Where two cables pass through the fan wall of a server, air must not leak back from the fans' pressure side. The window is 26 mm wide and 38 mm high in a 1 mm steel sheet. From its centre, the cables are 6 mm round and lie 8 mm above and 8 mm below. The nearest fan holder is 20 mm to one side, the chassis wall 22 mm to the other, and 40 mm of depth is free behind the sheet. The fans build up 750 Pa at most. We need 20,000 a year.

The seal has to close round two cables and must not chafe them, so it is a block of soft foam, die-cut from 10 mm strip. That needs only a simple cutter.

At 34 x 46 mm it overlaps the window by 4 mm all round, which is the band for the glue. The air pushes with 750 Pa x 988 mm² = 0.7 N, little for that band. The two holes are 5 mm for 6 mm cables, so the foam grips each with 0.5 mm of squeeze all round. The corners are rounded to 3 mm.

With holes closed all round, the foam could not be fitted: the cables have plugs on their ends that do not pass through 5 mm. So the cutter also slits the foam from each hole to one long side, 14.5 mm; the foam is laid round the cables once they are through the window, and glued on with the slits pressed shut. The last 4 mm of each slit lies in the glue band, which keeps it shut.

CAD program (CadQuery, mm):

```python
"""Harness foam, lying flat: Y is up in the server, and Z runs along the cables from the glued face.

The origin is on the window's centre. HARNESS_Z has the cables' heights above the chassis's underside."""

import cadquery as cq

HARNESS = 6
HARNESS_Z = (60, 44)
FOAM = (34, 46, 10)
SLIT = 0.1  # only as drawn: a knife cut, which takes no foam away

foam = (
    cq.Workplane("XY")
    .box(*FOAM, centered=(True, True, False))
    .edges("|Z")
    .fillet(3)
    .cut(
        cq.Workplane("XY")
        .pushPoints([(0, z - sum(HARNESS_Z) / 2) for z in HARNESS_Z])
        .circle((HARNESS - 1) / 2)
        .extrude(FOAM[2])
    )
    .cut(  # slits from the holes to one long side, to lay the cables in
        cq.Workplane("XY")
        .pushPoints([(FOAM[0] / 4, z - sum(HARNESS_Z) / 2) for z in HARNESS_Z])
        .rect(FOAM[0] / 2, SLIT)
        .extrude(FOAM[2])
    )
)

result = foam
```
